Dust must stay out of a power plug where its cord enters. The cord is 18 to 29 mm thick and passes a 30 mm hole in a flat wall 2.5 mm thick; the hole's centre is 2.9 mm from the plug's axis, at 270°. The part lies on the wall's inner face, in a bore of 23.9 mm radius, and may not stand out behind the wall.

At the wall, measured from the plug's axis, it must fit round:
- two 7.5 mm bosses at radius 20.5 mm, −38° and 142°, joined to the bore by 6.5 mm webs
- four 1.9 mm ribs from radius 21.2 mm, at 7°, 97°, 187° and 277°
- a 3.4 mm key from radius 22 mm at 253°

The wall has four holes at radius 21.5 mm, at 45°, 110°, 225° and 290°: 3.0 mm wide for the first 1.2 mm, then 4.6 mm. Dry rooms, −40 to 60 °C. 100,000 a year.

One hole has to close on cords from 18 to 29 mm, so the part must stretch a long way. I make it in chloroprene rubber with a lip 0.8 mm thick and a 15 mm hole. The lip stretches by 20% on the thinnest cord and by 93% on the thickest. At −40 °C it will be stiff, which needs a test.

Round the lip the flange is 1.6 mm thick, so that it lies flat on the wall. Its edge, at 23.7 mm radius, is notched round the bosses, ribs and key.

The −38° boss stands only 0.1 mm from the cord hole. A 7.8 mm notch, like the other boss's, would reach 0.05 mm past the hole's edge and leave a 0.15 mm gap round the boss open to dust. So this notch is 7.1 mm wide, and the rubber grips the boss, 0.2 mm tight on each side.

Four nibs button it into the stepped holes. Each has a 3 mm neck, 1.2 mm long, and a barb 4.2 mm wide that tapers to 2.6 mm to lead it in. The barb ends level with the back of the wall. The mould parts at the face that lies on the wall, and the soft barbs strip out of it without slides.

The model, in FreeCAD:

```python
"""Dust seal. A flange on the rear wall, buttoned in by four nibs, and a thin lip that stretches round the cord.

The plug's axis is z. The wall's inner face is at z = -48.5, its back at z = -51.
Angles run from +x, counter-clockwise as seen from inside the plug.
"""

from math import cos, radians, sin

import FreeCAD as App
import Part
from FreeCAD import Vector

PLAY = 0.2
BODY_R = 24
SCREW_AT = -38
SCREW_R = 20.5
KEY_AT, KEY_R, KEY_W = 253, 22.4, 2.6
REAR_Z = -51
REAR_T = 2.5
CORD_D = 30
CORD_Y = -2.9
BOSS_D = 7
GRIPPED_D = 7.1  # notch at the -38° boss, which is 7.5 at the wall: tight, since the cord hole is only 0.1 away
SEAT_RIBS = 4
SEAL_R, SEAL_T, LIP_T, SEAL_HOLE = 23.7, 1.6, 0.8, 15
NIBS, NIB_R, NIB_D, NIB_L, BARB_D = (45, 110, 225, 290), 21.5, 3, 1.2, 4.2
FLOOR_Z = REAR_Z + REAR_T
Z_AXIS = Vector(0, 0, 1)


def polar(r, angle):
    return r * cos(radians(angle)), r * sin(radians(angle))


def post(r, angle, radius):
    """A round post on the floor, its centre at r."""
    return Part.makeCylinder(radius, SEAL_T, Vector(r, 0, FLOOR_Z)).rotated(Vector(), Z_AXIS, angle)


def bar(r, angle, length, width):
    """A bar on the floor that runs outward from r."""
    return Part.makeBox(length, width, SEAL_T, Vector(r, -width / 2, FLOOR_Z)).rotated(Vector(), Z_AXIS, angle)


def seats(grow=0):
    """The bosses, their webs and the ribs at their slim ends, 0.5 mm narrower than at the wall; grow widens all but the gripped boss."""
    gripped = post(SCREW_R, SCREW_AT, GRIPPED_D / 2)
    cleared = post(SCREW_R, SCREW_AT + 180, BOSS_D / 2 + grow)
    webs = [bar(SCREW_R, SCREW_AT + turn, 4.2, BOSS_D - 1 + 2 * grow) for turn in (0, 180)]
    ribs = [
        bar(BODY_R - 2.5 - grow, SCREW_AT + (180 + 360 * i) / SEAT_RIBS, 3.3 + grow, 1.4 + 2 * grow)
        for i in range(SEAT_RIBS)
    ]
    return gripped.multiFuse([cleared] + webs + ribs)


def key(grow=0):
    return bar(KEY_R - grow, KEY_AT, 2.4 + grow, KEY_W + 2 * grow)


# The seams of the recess and the disc are turned into the notch at the -38° boss, so that their walls stay whole.
recess = Part.makeCone(
    CORD_D / 2 + 1, CORD_D / 2 + 1 + SEAL_T, SEAL_T, Vector(0, CORD_Y, FLOOR_Z + LIP_T)
).rotated(Vector(0, CORD_Y, 0), Z_AXIS, -30)
disc = Part.makeCylinder(SEAL_R, SEAL_T, Vector(0, 0, FLOOR_Z)).rotated(Vector(), Z_AXIS, SCREW_AT)
hole = Part.makeCylinder(SEAL_HOLE / 2, SEAL_T, Vector(0, CORD_Y / 2, FLOOR_Z))

seal = disc.cut(hole).cut(seats(2 * PLAY)).cut(key(3 * PLAY)).cut(recess)

nibs = []
for a in NIBS:
    x, y = polar(NIB_R, a)
    nibs.append(Part.makeCylinder(NIB_D / 2, NIB_L, Vector(x, y, FLOOR_Z - NIB_L)))
    nibs.append(Part.makeCone(NIB_D / 2 - PLAY, BARB_D / 2, REAR_T - NIB_L, Vector(x, y, REAR_Z)))

result = seal.multiFuse(nibs).removeSplitter()
Part.show(result)
```
